- Sits between a screwed cover and the rim of a rubber diaphragm in an air regulator. The cover turns as it is tightened and must not drag or wrinkle the rubber.
- It must also keep the diaphragm's rim from being pulled inward by air pressure.
- Datum: the cover's flat foot, Ø30 inside and Ø34 outside.
- The diaphragm's rim is flat, 2 mm below the datum. On it stands a rubber bead from Ø32 to Ø34, 1.2 mm high when free, which is to be pressed down to 1 mm.
- Around it is a Ø34.4 bore.
- Inside Ø30 the diaphragm flexes up and down with every change of flow.
- The cover is tightened to about 8 N m, once. Temperature 0 to 60 °C.
- Needed: 100,000 a year.

The ring needs one face that the cover can slide on and another that holds rubber. Acetal slides well against the cover and moulds cleanly at this size, with a plain two-part tool and no undercut.

The upper part is a flat washer, Ø30 to Ø34 and 1 mm thick, matching the cover's foot. The remaining 1 mm down to the rim becomes a lip from Ø30 to Ø32. The rubber bead lies outside this lip and under the washer, pressed from 1.2 to 1 mm, so an inward pull hooks it against the lip and doesn't rely on friction alone.

The lip's lower inner edge has a 0.5 mm radius, because the diaphragm bends there at every stroke and a sharp edge would wear it. The outside leaves 0.2 mm all round in the bore, so the ring can settle on the bead.

The model, in CadQuery:

```python
"""Slip ring. z = 0 is the lip's underside, on the diaphragm's rim; the cover's foot is at z = 2."""

import cadquery as cq

CHAMBER_D = 30
RUBBER_D = 34
RIM_BEAD_D, RIM_BEAD_H = 32, 1  # hooks the diaphragm behind the slip ring's lip
WASHER_T = 1  # the flat washer under the cover's foot


def tube(outside, bore, low, high):
    return (
        cq.Workplane("XY", origin=(0, 0, low))
        .circle(outside / 2)
        .circle(bore / 2)
        .extrude(high - low)
    )


lip = (
    tube(RIM_BEAD_D, CHAMBER_D, 0, RIM_BEAD_H)  # the lip
    .faces("<Z")
    .edges(cq.selectors.RadiusNthSelector(0))
    .fillet(0.5)
)
ring = lip.union(tube(RUBBER_D, CHAMBER_D, RIM_BEAD_H, RIM_BEAD_H + WASHER_T))

result = ring
```
